- Two of these plates hold a pair of load rollers and rock on a pin, so that both rollers stay on an uneven floor.
- Pin axis: the datum, 50 mm above the floor. A bought bush, 23 outside and 8 long, runs on the pin.
- Roller axles: 55 each side of the pin and 9 below it, with ends of 16 mm diameter and 8 long. The rollers are 82 mm in diameter.
- Sideways there is 8.5 mm between the roller's sleeve and a fixed cheek.
- Rocking must end at 5° each way. A fixed stop above has two faces that slope 4° down and outward. They are 21.7 above the pin at 30 out and 19.6 at 60 out.
- Load: 5.5 kN on the pin, 2.75 kN on each axle.
- Dusty indoor concrete, small joints and chips. 1,200 needed a year.

The stop's faces slope 4° and the plate has to meet them after rocking 5°, so its top edge falls 9° each way from a ridge over the pin. Rocked, it lies flat on the stop and doesn't strike with a corner.

In the 8.5 mm beside the roller an 8 mm plate fits with 0.5 to spare, and it is as long as the bush. At the pin the section is about 51 high, less the 23 hole. 2.75 kN x 55 mm / 3,200 mm³ gives 47 MPa, low for S355.

The lower edge is 22 above the floor, which leaves 11 mm of steel under each axle hole. The ends are rounded by 16, which keeps the corners up when the bogie rocks.

Laser cutting gives the outline. The bush and axle holes are then drilled in a jig and reamed, because both are press fits and the two plates of a bogie must match.

The part in build123d (millimetres):

```python
"""Bogie plate. z = 0 is the floor under the rollers; the pin's axis lies at x = 0, z = 50."""

import math
from functools import cache
from build123d import *

SIDES = (-1, 1)
BOGIE_Z = 50
BOGIE_T = 8
BOGIE_PITCH = 55
BOGIE_BUSH = 23
BOGIE_RIDGE = 74
BOGIE_END = 62
BOGIE_REACH = BOGIE_PITCH + 21
AXLE_END = 16
ROLLER_D = 82


def out(y, spots, way=None):
    return [Pos(x, y, z) * Rot(-90 * (way or math.copysign(1, y)), 0, 0) for x, z in spots]


def flank(y):
    """Sketch plane (x, z); it extrudes toward -y."""
    return Plane.XZ.offset(-y)


def outline(plane, *points):
    """A polygon; a third number rounds that corner."""
    with BuildSketch(plane) as sketch:
        Polygon(*[p[:2] for p in points], align=None)
        for p in points:
            if len(p) > 2 and p[2]:
                fillet(sketch.vertices().sort_by_distance((p[0], p[1], 0))[0], p[2])
    return sketch.sketch


def slab(plane, t, *points, mode=Mode.ADD):
    """Extrudes a polygon from a plane."""
    extrude(outline(plane, *points), amount=t, dir=plane.z_dir, mode=mode)


def drill(d, places, depth):
    with Locations(*places):
        Cylinder(d / 2, depth, align=(Align.CENTER, Align.CENTER, Align.MAX), mode=Mode.SUBTRACT)


@cache
def make_bogie_plate():
    with BuildPart() as plate:
        slab(flank(BOGIE_T / 2), BOGIE_T, (-BOGIE_REACH, 22, 16), (BOGIE_REACH, 22, 16), (BOGIE_REACH, BOGIE_END, 16), (0, BOGIE_RIDGE, 40), (-BOGIE_REACH, BOGIE_END, 16))
        drill(BOGIE_BUSH, out(BOGIE_T / 2, [(0, BOGIE_Z)]), BOGIE_T)
        drill(AXLE_END, out(BOGIE_T / 2, [(s * BOGIE_PITCH, ROLLER_D / 2) for s in SIDES]), BOGIE_T)
    return plate.part


result = make_bogie_plate()
```
